Background: in a quadrotor's tower, one shelf carries the flight controller on top and the onboard computer underneath, about 0.2 kg together, at up to 3 g.

Take the centre as datum, with axes a and b at 45 degrees to the rotor arms.

- Four uprights, 4 mm thick, pass through on the lines of the rotor arms, from 49 to 72 mm out. The shelf drops over them and lies on their 1.5 mm wide shoulders.
- The controller's cover is 55 mm square, with its sides parallel to the rotor arms. Its corners must be supported.
- Four 2.2 mm tapping screws pass through from below, on the a and b axes, 29.7 mm out.
- On one side cables up to 2.6 mm thick climb past, 49 mm out along a.
- The air is dry. We need 100 a year.

A waisted square fits these neighbours. The cover's corners point along a and b and reach 38.6 mm, so the waist is set at 38.5 mm, practically under their tips. That leaves over 9 mm to the climbing cables.

At each upright a 26 mm wide lobe runs out to 77 mm, about 4.5 mm past the end of its slot. Radii of 42 mm lead from waist to lobes without a sharp corner.

The slots are 4.35 mm wide and 0.3 mm over length, room for glue. Corner reliefs of 1.1 mm radius let the uprights' square edges in after a 2 mm cutter.

The load is small and the lobes are short, so 1.5 mm phenolic laminate will do; it needs no coating in dry air. The four holes are 2.5 mm, clear of the tapping screws, which bite only in the housings. Everything is cut through from one side, in a single routing set-up.

The model, in FreeCAD:

```python
"""Middle shelf."""

import math
import FreeCAD as App
import Part
from FreeCAD import Vector

SKIN, CORE = 0.5, 3
PANEL = CORE + 2 * SKIN
SLOT_PLAY, PANEL_PLAY = 0.3, 0.35  # along a slot, and across it; epoxy fills it, and seals the cores' cut edges
RELIEF_R = 1.1  # in slot corners and over shoulders, for a cutter of 2
SHELF_T = 1.5
SHOULDER = 1.5  # step in an upright or leg that a shelf lies on
UPRIGHT_IN = 47.5
UPRIGHT_OUT = 72
LOBE_W = 26
UPPER_WAIST, UPPER_LOBE, UPPER_BLEND = 38.5, 64, 42
TAPPING_HOLE = 2.5
FLIGHT_HOLE_PITCH = 42
FLIGHT_HOLE_R = FLIGHT_HOLE_PITCH / math.sqrt(2)

Z = Vector(0, 0, 1)


def polar(radius, angle):
    """The point at a radius and an angle in degrees."""
    return Vector(radius * math.cos(math.radians(angle)), radius * math.sin(math.radians(angle)), 0)


def face_of_arcs(arcs):
    """A face bounded by arcs, each given by three points, with straight lines from one to the next."""
    edges = []
    for i, (start, middle, end) in enumerate(arcs):
        edges.append(Part.Arc(start, middle, end).toShape())
        edges.append(Part.LineSegment(end, arcs[(i + 1) % len(arcs)][0]).toShape())
    return Part.Face(Part.Wire(edges))


def mortise(start, end):
    """A slot along x for a sandwich panel, with a relief in each corner."""
    length, width, inset = end - start + SLOT_PLAY, PANEL + PANEL_PLAY, 1.3 * RELIEF_R
    centre = (start + end) / 2
    x, y = (length - inset) / 2, (width - inset) / 2  # centres of the reliefs
    reach = math.sqrt(RELIEF_R**2 - (inset / 2) ** 2)  # from there to where a relief meets the slot's edges
    bulge = RELIEF_R / math.sqrt(2)
    arcs = []
    for sx, sy in ((1, 1), (-1, 1), (-1, -1), (1, -1)):
        on_end = Vector(centre + sx * length / 2, sy * (y - reach), 0)
        middle = Vector(centre + sx * (x + bulge), sy * (y + bulge), 0)
        on_side = Vector(centre + sx * (x - reach), sy * width / 2, 0)
        arcs.append((on_end, middle, on_side) if sx == sy else (on_side, middle, on_end))
    return face_of_arcs(arcs)


def shelf_outline(waist, lobe, blend, slot_from, slot_to):
    """A waisted square along a and b, with a slotted lobe at each corner."""
    slot = mortise(slot_from, slot_to)

    # blend between the side at +x and the lobe at 45 degrees
    corner = Vector(waist, waist - LOBE_W / math.sqrt(2), 0)
    tangent = blend * math.tan(math.radians(22.5))
    on_waist = corner - Vector(0, tangent, 0)
    on_lobe = corner + polar(tangent, 45)
    middle = on_waist + Vector(blend, 0, 0) + polar(blend, 157.5)

    lobe_centre = polar(lobe, 45)
    quarter = [
        (on_waist, middle, on_lobe),
        (
            lobe_centre + polar(LOBE_W / 2, -45),
            lobe_centre + polar(LOBE_W / 2, 45),
            lobe_centre + polar(LOBE_W / 2, 135),
        ),
        tuple(Vector(p.y, p.x, 0) for p in (on_lobe, middle, on_waist)),
    ]
    arcs = []
    for turn in (0, 90, 180, 270):
        rotation = App.Rotation(Z, turn)
        arcs += [tuple(rotation.multVec(p) for p in arc) for arc in quarter]

    slots = [slot.rotated(Vector(0, 0, 0), Z, turn) for turn in (45, 135, 225, 315)]
    return face_of_arcs(arcs).cut(slots)


outline = shelf_outline(UPPER_WAIST, UPPER_LOBE, UPPER_BLEND, UPRIGHT_IN + SHOULDER, UPRIGHT_OUT)
shelf = outline.extrude(Vector(0, 0, SHELF_T))
holes = [
    Part.makeCylinder(TAPPING_HOLE / 2, SHELF_T + 2, polar(FLIGHT_HOLE_R, angle) - Z)
    for angle in (0, 90, 180, 270)
]

result = shelf.cut(holes)
Part.show(result)
```
